We need a closure for the front end of a square-cut steel arm on a workshop lifter. The arm is a tube of 120 x 60 x 3 mm with 6 mm outer corners, painted after welding. A sheet-metal hood of 3 mm hangs on the same end. It is held by two M5 screws per arm, on the tube's centre line, 32 mm above and below its middle. The hood's back wall stands 4 mm in front of the tube's end. The inside of the tube cannot be reached once it is closed. The hood is taken off for service, so its threads must last. It weighs little and only meets a hand's push. Each lifter has two such arms; we build 20 lifters a year.

The plate has to close the tube and carry two M5 threads that nobody can reach from behind. I laser-cut it from 3 mm S235 and weld it on the tube's end.

It measures 117 x 57 mm with 4.5 mm corners. That is 1.5 mm smaller than the tube all round, so its edge lies over the middle of the tube's wall and leaves a step for the fillet weld.

Three millimetres are too thin for a lasting M5 thread. Two 7 mm holes, 32 mm either side of the middle, therefore take blind rivet nuts, which are set from the front after painting. Their flat heads stand 1 mm proud. With the 3 mm plate this makes the 4 mm at which the hood's wall rests. The holes are drilled in a jig, so that both arms match the hood.

The part in OpenSCAD (millimetres):

```openscad
// Arm cap, drawn lying flat: z = 0 is the face on the tube's end, y points up from the tube's middle.

$fn = 96;
eps = 0.01;

SIDES = [-1, 1];  // below, above the tube's middle
RIVET_HOLE = 7;
TUBE_D = 120;
TUBE_W = 60;
TUBE_R = 6;
TUBE_T = 3;  // wall
LOWER_Z = 125;  // height of the tube's middle over the lifter's tilt axis
CAP_T = 3;
HOOD_SCREWS_Z = [for (k = SIDES) LOWER_Z + k * 32];

size = [TUBE_W - TUBE_T, TUBE_D - TUBE_T, CAP_T];
corner = TUBE_R - TUBE_T / 2;

module rounded_rectangle(x, y, r) {
    offset(r = r)
        square([x - 2 * r, y - 2 * r], center = true);
}

difference() {
    linear_extrude(size[2])
        rounded_rectangle(size[0], size[1], corner);

    for (z = HOOD_SCREWS_Z)
        translate([0, z - LOWER_Z, -1])
            cylinder(d = RIVET_HOLE, h = CAP_T + 1 + eps);
}
```
